This link is the right-hand one of a pair that joins the head of a prosthetic knee to its shank. Positions are (y, z) from the shank's axis and the knee axis, y backward; x is measured outward from the knee's middle.

The upper axle is at (25, 0), with its shoulder at x 15.1. The lower one is at (-22, -117), shoulder at 19.1. Both have 8.02 mm ends, 3.3 long, and a cap 13 × 2.8 with an M4 screw that clamps the link to the shoulder.

Another link swings round the upper axle. Its cheek, out to x 15, comes within 11.9 mm of that axis, and a cap on it, out to x 17.8, within 14.9. A shield lies inside x 18.8 down to z -112. Below that it flares out to x 25.7, past the link, and its edge leaves a radius of 10.5 round the lower axle.

A guard button screws in at (0, -41), thread M8 × 1.

Load: 1.85 kN of compression at each push-off, 2.2 kN of pull when fully bent. 1,000 a year.

The link carries kilonewtons in a few millimetres of width, so it is 7075-T6, milled from plate and anodised.

The main plate is 5 mm thick, from x 19.1 to 24.1, just clear of the shield. At the top a round hub reaches in 4 mm to the axle's shoulder. Its face is 19 mm across, so the passing cheek at 11.9 misses it. An 8 mm root radius runs out at 16.5 and leaves at least 1.1 mm beside the cap.

The ends are 19 wide, which fits the shield's 10.5 radius. The middle swells to 23 and bows forward, which makes up for the button's hole. Beside that hole 2.2 kN on 73 mm² is 30 MPa, and the 5.6 mm bow adds about 30 more. The step from hub to plate bends it sideways as well, and the alloy's yield near 500 MPa leaves room for that.

Each cap sits in a 13.2 mm recess on 3.5 mm of metal. The upper end rounds in toward the head, and the outer edges have a 1 mm chamfer. The chamfer is cut after the rounding and follows it over the top. Cut first, it would be lost from about 6 mm below the upper axle's centre upward, and leave a sharp edge.

The model, in build123d:

```python
"""Right link. Its outward side faces -x, so 19.1 outward is x = -19.1 here."""

import math
from build123d import *

PIVOT_A = (25, 0)  # knee axis: head and front links
PIVOT_D = (-22, -117)  # front links and frame
FLANGE_T = 1
SIDE_PLAY = 0.1
BODY_HALF = 18
HEAD_HALF = 14
LINK_T, LINK_WIDTH, LINK_CHAMFER = 5, 19, 1
LINK_BOW = (8, 4)  # of the front and the rear edge: widest in the middle, for the pull at full flexion
LINK_IN, HUB_IN = (half + FLANGE_T + SIDE_PLAY for half in (BODY_HALF, HEAD_HALF))
LINK_OUT = LINK_IN + LINK_T
SHOULDER_FROM, SHOULDER_R = 16, 50  # each link rounds in toward the crown, from so far below the knee axis
HUB_END, HUB_ROOT_R = 16.5, 8  # on its inner side a round hub reaches in to the head, and runs out at this radius; the rear link's cheeks circle it
AXLE_STEP_D = 8
SHOULDER_CHAMFER = 0.2
AXLE_CAP_SEAT = 3.5
AXLE_CAP_RECESS = 13.2
BUTTON_AT = (0, -41)
BUTTON_THREAD = 8


def across(outline, x0, x1):
    """A side outline drawn out from x0 to x1."""
    return Solid.extrude(Plane.YZ.offset(x0) * outline.face(), (x1 - x0, 0, 0))


def turned(outline):
    """A solid of revolution about z. A third number makes the way to that point an arc of this radius (negative: anticlockwise)."""
    with BuildPart() as piece:
        with BuildSketch(Plane.XZ):
            with BuildLine():
                for a, b in zip(outline, outline[1:] + outline[:1]):
                    RadiusArc(a[:2], b[:2], b[2]) if len(b) > 2 else Line(a[:2], b[:2])
            make_face()
        revolve(axis=Axis.Z)
    return piece.part


def entry(at, outward):
    """Where a hole starts or a fastener sits; its z points out of the work."""
    return Location(Plane(at, z_dir=outward))


def on_side(point, x):
    """The same for a point of a side outline, on the face at x."""
    return entry((x, *point), (math.copysign(1, x), 0, 0))


def hole(*steps, point=False):
    """The room of a stepped hole along -z: (diameter, depth) pairs, from above the face down; point: it ends in a drill's point."""
    last_d, last_depth = steps[-1]
    return turned([(0, -steps[0][1]), *((d / 2, -depth) for d, depth in steps), (0, -last_depth - point * 0.3 * last_d)])


def cut(tool, *places):
    """Takes the tool out of the piece being built, at each place."""
    with Locations(*places or [Location()]):
        add(tool, mode=Mode.SUBTRACT)


def link_side():
    a, d = Vector(PIVOT_A), Vector(PIVOT_D)
    ahead = (a - d).normalized().rotate(Axis.Z, 90)
    front, rear = (Edge.make_three_point_arc(d, (a + d) / 2 + ahead * bow, a) for bow in LINK_BOW)
    with BuildSketch() as side:
        with BuildLine():
            edges = [ThreePointArc(*(arc @ t + (arc % t).rotate(Axis.Z, turn) * LINK_WIDTH / 2 for t in (0, 0.5, 1))) for arc, turn in ((front, 90), (rear, -90))]
            for t, way in ((0, -1), (1, 1)):
                TangentArc(edges[0] @ t, edges[1] @ t, tangent=(edges[0] % t) * way)
        make_face()
    return side.sketch


ALONG_LINK = Plane((0, *PIVOT_A), x_dir=(0, PIVOT_D[0] - PIVOT_A[0], PIVOT_D[1] - PIVOT_A[1]), z_dir=(0, PIVOT_D[1] - PIVOT_A[1], PIVOT_A[0] - PIVOT_D[0]))
LINK_REACH = math.dist(PIVOT_A, PIVOT_D) + LINK_WIDTH


def link_edge():
    """The left link seen on its edge, as (way from the knee axis, x), with its rounded shoulder."""
    top = -LINK_WIDTH / 2 - 1
    with BuildSketch(ALONG_LINK) as edge:
        with BuildLine():
            shoulder = RadiusArc((top, LINK_OUT - SHOULDER_R + math.sqrt(SHOULDER_R**2 - (SHOULDER_FROM - top) ** 2)), (SHOULDER_FROM, LINK_OUT), SHOULDER_R)
            Polyline(shoulder @ 1, (LINK_REACH, LINK_OUT), (LINK_REACH, HUB_IN), (top, HUB_IN), shoulder @ 0)
        make_face()
    return edge.sketch


def hub_relief():
    """The room round the hub, on a link's inner side."""
    hub = LINK_IN - HUB_IN
    return turned([(HUB_END - math.sqrt(hub * (2 * HUB_ROOT_R - hub)), 0), (HUB_END, hub, HUB_ROOT_R), (LINK_REACH, hub), (LINK_REACH, 0)])


def make_left_link():
    """The outer one, on the wearer's left. Its upper end rounds in to the head's crown."""
    seat = hole((AXLE_CAP_RECESS, -LINK_T), (AXLE_CAP_RECESS, 0), (AXLE_STEP_D, 0), (AXLE_STEP_D, AXLE_CAP_SEAT - SHOULDER_CHAMFER), (AXLE_STEP_D + 2 * SHOULDER_CHAMFER, AXLE_CAP_SEAT))
    with BuildPart() as link:
        add(across(link_side(), HUB_IN, LINK_OUT))
        extrude(link_edge(), LINK_WIDTH + LINK_BOW[0], both=True, mode=Mode.INTERSECT)
        # The outer edge all round, shoulder included, but not the straight line where the shoulder starts
        chamfer(link.edges().filter_by(GeomType.LINE, reverse=True).filter_by(lambda edge: edge.center().X > HUB_IN + 1), LINK_CHAMFER)
        cut(hub_relief(), on_side(PIVOT_A, HUB_IN))
        cut(seat, on_side(PIVOT_A, HUB_IN + AXLE_CAP_SEAT), on_side(PIVOT_D, LINK_IN + AXLE_CAP_SEAT))
        cut(hole((BUTTON_THREAD, 0), (BUTTON_THREAD, LINK_T)), on_side(BUTTON_AT, LINK_OUT))
    return link.part


with BuildPart() as link:
    add(mirror(make_left_link(), Plane.YZ, mode=Mode.PRIVATE))

result = link.part
```
